The work surface of a solvent bench lies loose in a recess and carries two welded-in tanks. It lifts out together with them.

- Datum: middle of the recess's front edge, at work surface level; x to the right, y to the back.
- Recess: 1,393 mm wide, 765 mm deep. Ledges 25 mm wide run along its front and back, 25 mm below the surface.
- Bath: 333 x 243 mm outside, centred at (-345, 375), rim flush. Sink: 434 x 424 mm, at (385, 365), rim 10 mm proud.
- Loose hatch: 161 x 399 x 2 mm at (0, 315). It lies flush, on two stiffeners fixed under the deck.
- Blanking plug: 21.5 mm spigot at (175, 730).
- Load: 500 N on the surface, plus 76 kg of liquid in brim-full tanks.
- Spills of acetone, isopropanol and NMP must run off at the left and right into a basin below.
- Yearly need: 40.

Solvent lies on this surface and tanks are welded into it, so it is 316L, whose low carbon suits the seams. It is laser cut, bent and, after welding, electropolished so that it wipes clean.

All four edges are bent down to a total depth of 25 mm. The front and back flanges stand on the ledges and bring the surface to its level, and all four stiffen the sheet. At 1,389 x 761 mm the deck leaves 2 mm all round. That lets it lift out, and spills fall through the side gaps because no edge is raised. Notches of 4.5 mm at the corners keep the bends, 4 mm in outside radius, from running into each other.

The sheet is 2 mm thick, like the hatch, which therefore lies flush on the stiffeners. Its opening is 162 x 400 mm, 0.5 mm clear on each side. The tank openings are only 0.35 mm larger than the tanks, a gap that a TIG weld closes easily. A 22 mm hole takes the plug.

The model, in CadQuery:

```python
"""Deck. y counts from 75 mm in front of the recess's front edge; x and z are as in the brief."""

import cadquery as cq

WIDTH = 1397
PLATE = 2
BEND_R = 2
CORNER_R = 5
FLANGE = 25
RIM_Y = 75
BAFFLE_Y = 865
INNER = WIDTH - 2 * PLATE
FIT = 0.35
DECK_GAP = 2
DECK_YS = (RIM_Y + DECK_GAP, BAFFLE_Y - FLANGE - DECK_GAP)
DECK_L, DECK_MID = DECK_YS[1] - DECK_YS[0], sum(DECK_YS) / 2
ACCESS = (162, 400)
ACCESS_Y = 390
BATH, BATH_AT = (333, 243), (-345, 450)
SINK = (434, 424)
SINK_AT = (385, 440)
PLUG_HOLE = 22
PLUG_AT = (175, 805)


def tray(size, t):
    """A sheet with its four edges bent down."""
    length, width, height = size
    relief = 2 * (BEND_R + t) + 1
    sheet = (
        cq.Workplane("XY", origin=(0, 0, -height))
        .box(length, width, height, centered=(True, True, False))
        .edges(">Z")
        .fillet(BEND_R + t)
        .faces("<Z")
        .shell(-t)
    )
    corners = (
        cq.Workplane("XY")
        .rarray(length, width, 2, 2)
        .rect(relief, relief)
        .extrude(-height)
    )
    return sheet.cut(corners)


part = tray((INNER - 2 * DECK_GAP, DECK_L, FLANGE), PLATE).translate((0, DECK_MID, 0))

for (width, length), at in ((BATH, BATH_AT), (SINK, SINK_AT)):
    part = part.cut(
        cq.Workplane("XY").moveTo(*at).rect(width + FIT, length + FIT).extrude(-PLATE)
    )

access = (
    cq.Workplane("XY")
    .moveTo(0, ACCESS_Y)
    .rect(*ACCESS)
    .extrude(-PLATE)
    .edges("|Z")
    .fillet(CORNER_R)
)
plug = cq.Workplane("XY").moveTo(*PLUG_AT).circle(PLUG_HOLE / 2).extrude(-PLATE)

result = part.cut(access).cut(plug)
```
